The moving end of an upright energy chain has to be held on the cap of a lifting ram. Take as datum the point on the cap's front edge, at its top face, under the chain's centre line: the chain's end link offers a vertical face 43 mm in front of it, open to the front, with M6 screws from behind at ±30 mm and 45 mm up, and the 20 mm thick cap has M10 threads 51 mm behind the edge at −50 and +20 mm, with its side edge at +50 mm. The chain pulls with up to 100 N, and its bend comes down in front until only 93 mm above the cap is free; 20 are needed a year.

The chain hangs in front of the cap while the threads lie behind its edge, so the bracket is an angle whose foot reaches back under the chain.

It is cut by laser from 6 mm S235 and folded once, with an 8 mm inner radius. The foot is 120 mm long and overhangs the cap by 49 mm. There 100 N gives 4.9 N m on a section of 130 × 6 mm, or about 6 MPa. The 6 mm is there for the threads: the M6 screws go straight into the upright, because nobody can hold a nut inside the loop.

The upright is 90 mm high. That supports the end link at its screws and stays 3 mm under the lowest point of the bend.

At 130 mm wide the bracket ends flush with the cap's side. Its middle is therefore 15 mm off the chain's, and the chain's threads sit off centre by that much.

The part in build123d (millimetres):

```python
"""Chain bracket. Its heel lies on the x axis, with the origin at its middle; the foot points to +y. The brief's datum lies at (15, 49, 0). The upright stands inside the loop, and ends below the bend with the ram fully up."""

from build123d import *

BEAM_L = 5100
RAM_TOP = 4570
PLUG_T = 20
CAP = (500, 460, 20)
CAP_Z = RAM_TOP + PLUG_T
MAST_X = 200
CHAIN_PITCH = 62.5
CHAIN_END = 60
LIFT_CHAIN = dict(r=150, width=100, laid=26, moving=6, fixed=24, inside=True)  # runs in links
LIFT_CHAIN_Z = 5000
CHAIN_BRACKET, CHAIN_BRACKET_BEND, CHAIN_BRACKET_SCREWS = (130, 90, 120, 6), 8, (70, 100)  # width, height, foot, thickness
CLEAR = {4: 4.5, 5: 5.5, 6: 6.6, 8: 9, 10: 11, 12: 13.5, 16: 17.5, 20: 22, 24: 26}
DOWN = (Align.CENTER, Align.CENTER, Align.MAX)
CORNER = (Align.MIN, Align.MIN)


def row(pitch, count):
    return [(k - (count - 1) / 2) * pitch for k in range(count)]


def at(point, way):
    """A place whose z points this way."""
    return Location(Plane(origin=point, z_dir=way))


def holes(points, d):
    """Holes straight through a plate that lies in XY."""
    with Locations(*points):
        Cylinder(d / 2, 2 * BEAM_L, mode=Mode.SUBTRACT)


def chain_screws(chain):
    return row(chain["width"] - 40, 2)


CHAIN_BRACKET_X = MAST_X - 15
LIFT_CHAIN_MOVING_Z = LIFT_CHAIN_Z - LIFT_CHAIN["moving"] * CHAIN_PITCH + CHAIN_END / 2

width, height, foot, t = CHAIN_BRACKET
with BuildPart() as part:
    with BuildSketch(Plane.YZ):
        RectangleRounded(2 * foot, 2 * height, CHAIN_BRACKET_BEND + t, align=CORNER)
        with Locations((t, t)):
            RectangleRounded(2 * foot, 2 * height, CHAIN_BRACKET_BEND, align=CORNER, mode=Mode.SUBTRACT)
        Rectangle(foot, height, align=CORNER, mode=Mode.INTERSECT)
    extrude(amount=width / 2, both=True)
    holes([(x, CHAIN_BRACKET_SCREWS[1]) for x in row(CHAIN_BRACKET_SCREWS[0], 2)], CLEAR[10])
    with Locations(*[at((MAST_X - CHAIN_BRACKET_X + x, 0, LIFT_CHAIN_MOVING_Z - CAP_Z - CAP[2]), (0, -1, 0)) for x in chain_screws(LIFT_CHAIN)]):
        Cylinder(3, t, align=DOWN, mode=Mode.SUBTRACT)

result = part.part
```
